- Output shaft of a steering servo. z = 0 at its lower end, mm.
- Two bearings, 6×10×2.5: undersides at z 0 and z 14.0. The shaft must lift out of both by hand.
- Gear: bore 6.0, z 2.5 to 6.3, pushed on from below and keyed by a 1.5×8 cross pin at z 5.4.
- Seal ring, 6×1, at z 17.25, slid on from above. The case ends at z 18.6.
- Steering arm: standard 25-tooth spline, 5.9 over the teeth and 5.4 at the root, socket from z 19.4 to the shaft's top at 22.6; held by an M3 screw from above.
- Position sensor: a split shaft, 2.0 square with a chamfered tip, enters from below to z 2.6. No play, but it must pull out by hand.
- Load: 1.3 N m, with 87 N sideways at z 23.1 (link in the arm's inner hole, at 15 mm).
- 3,000 a year.

Nearly all features lie on one axis, so the shaft is turned, from 42CrMo4 tempered to 34 HRC, with ground journals and a rolled spline.

The narrowest place is the 5.3 mm groove under the spline, hollow for the M3 thread. Torsion there is 1,300 / 26 = 50 MPa, and bending 87 x 4.7 / 13 = 31 MPa, so the spline's fixed size is ample.

The journals are 5.995 mm and slip out of the bearings. Between them a 6.9 mm collar locates the gear and stops 0.2 mm short of the upper bearing, which can float. Just below the collar a land of 6.02 mm, only 1.2 mm long, grips the gear; the cross pin carries the torque.

A 20 degree cone above the upper journal spreads the seal ring without cutting it. The sensor's socket is broached to 1.96 x 2.04 mm: the narrow side closes the split shaft slightly, which takes out play and still lets go by hand.

CAD program (CadQuery, mm):

```python
"""Output shaft, with its lower end at z = 0.

The constants give heights from the servo's underside, which lies 9.9 mm (LOWER_BEARING) below that end.
"""

import math
import cadquery as cq

POCKET_FLOOR = 12.4
LEAD_IN = 0.3


def polar(radius, degrees):
    return radius * math.cos(math.radians(degrees)), radius * math.sin(math.radians(degrees))


BEARING_W = 2.5
LOWER_BEARING, UPPER_BEARING = POCKET_FLOOR - BEARING_W, 23.9
BEARING_FLOAT = 0.2  # over the shaft's collar: the lower bearing locates the shaft, the upper one floats
OUTPUT_Z = 12.7
OUTPUT_FACE = 3.5
JOURNAL, COLLAR_D = 5.995, 6.9  # both journals g5: the output lifts out of its bearings by hand
GEAR_LAND = (6.02, 1.2)  # diameter and length of the gear's press fit: so short that the cross pin is in its slot before it grips
SHAFT_TOP = 32.5
SEAL_LEAD_IN, SEAL_LEAD_ANGLE = 0.6, 20  # the cone that leads the shaft seal onto the upper journal
SPLINE_D, SPLINE_ROOT, SPLINE_TEETH, SPLINE_L = 5.9, 5.4, 25, 3.7  # the standard 25-tooth servo spline: a rolled serration with 90 degree V teeth
SPLINE_LANDS, SPLINE_RELIEF = (0.1, 0.08), (5.3, 0.5)  # flats at tip and root; diameter and width of the groove that the teeth run out in
ARM_THREAD, ARM_THREAD_DEPTH, ARM_DRILL, ARM_DRILL_DEPTH, ARM_SINK = 3, 6, 2.5, 13, 3.8
SMALL_PIN = 1.5
CROSS_Z = 15.3
SOCKET, SOCKET_DEPTH = (1.96, 2.04), 3.0  # it closes the slit of the sensor's shaft a little: no play, and it pulls off with a few N
SOCKET_DRILL, SOCKET_DRILL_DEPTH, SOCKET_SINK = 2.05, 3.5, 3.5
OUTPUT_TOP = OUTPUT_Z + OUTPUT_FACE
SHAFT_L = SHAFT_TOP - LOWER_BEARING


def spline_points():
    """V teeth with a flat at tip and root, one of them on +X."""
    tip, root, step = SPLINE_D / 2, SPLINE_ROOT / 2, 360 / SPLINE_TEETH
    at_tip, at_root = math.degrees(SPLINE_LANDS[0] / 2 / tip), step / 2 - math.degrees(SPLINE_LANDS[1] / 2 / root)
    tooth = [(root, -at_root), (tip, -at_tip), (tip, at_tip), (root, at_root)]
    return [polar(radius, k * step + angle) for k in range(SPLINE_TEETH) for radius, angle in tooth]


def shaft_profile():
    """The half section: lower journal, the gear's land, collar, upper journal, the spline's relief and the spline."""
    collar_foot = OUTPUT_TOP - LOWER_BEARING
    land_foot = collar_foot - GEAR_LAND[1]
    collar_top = UPPER_BEARING - BEARING_FLOAT - LOWER_BEARING
    relief_foot = spline_foot - SPLINE_RELIEF[1]
    seal_lead_depth = SEAL_LEAD_IN * math.tan(math.radians(SEAL_LEAD_ANGLE))
    return [
        (0, 0),
        (JOURNAL / 2 - LEAD_IN, 0),
        (JOURNAL / 2, LEAD_IN),
        (JOURNAL / 2, land_foot),
        (GEAR_LAND[0] / 2, land_foot),
        (GEAR_LAND[0] / 2, collar_foot),
        (COLLAR_D / 2, collar_foot),
        (COLLAR_D / 2, collar_top),
        (JOURNAL / 2, collar_top),
        (JOURNAL / 2, relief_foot - SEAL_LEAD_IN),
        (JOURNAL / 2 - seal_lead_depth, relief_foot),
        (SPLINE_RELIEF[0] / 2, relief_foot),
        (SPLINE_RELIEF[0] / 2, spline_foot),
        (SPLINE_D / 2, spline_foot),
        (SPLINE_D / 2, SHAFT_L - LEAD_IN),
        (SPLINE_D / 2 - LEAD_IN, SHAFT_L),
        (0, SHAFT_L),
    ]


spline_foot = SHAFT_L - SPLINE_L
shaft = cq.Workplane("XZ").polyline(shaft_profile()).close().revolve(360, (0, 0, 0), (0, 1, 0))

tooth_gaps = (
    cq.Workplane("XY", origin=(0, 0, spline_foot))
    .circle(COLLAR_D / 2)
    .polyline(spline_points())
    .close()
    .extrude(SPLINE_L)
)
shaft = shaft.cut(tooth_gaps)

shaft = (
    shaft.faces(">Z")
    .workplane(origin=(0, 0, SHAFT_L))
    .cskHole(ARM_THREAD, ARM_SINK, 90, depth=ARM_THREAD_DEPTH)  # M3
    .faces(">Z")
    .workplane(origin=(0, 0, SHAFT_L))
    .hole(ARM_DRILL, ARM_DRILL_DEPTH)
)

socket = cq.Workplane("XY").rect(*SOCKET).extrude(SOCKET_DEPTH)  # for the sensor's shaft
cross_hole = (
    cq.Workplane("YZ")
    .center(0, CROSS_Z - LOWER_BEARING)
    .circle(SMALL_PIN / 2)
    .extrude(COLLAR_D, both=True)
)
shaft = (
    shaft.cut(socket)
    .faces("<Z")
    .workplane(origin=(0, 0, 0))
    .cskHole(SOCKET_DRILL, SOCKET_SINK, 90, depth=SOCKET_DRILL_DEPTH)
    .cut(cross_hole)
)

result = shaft
```
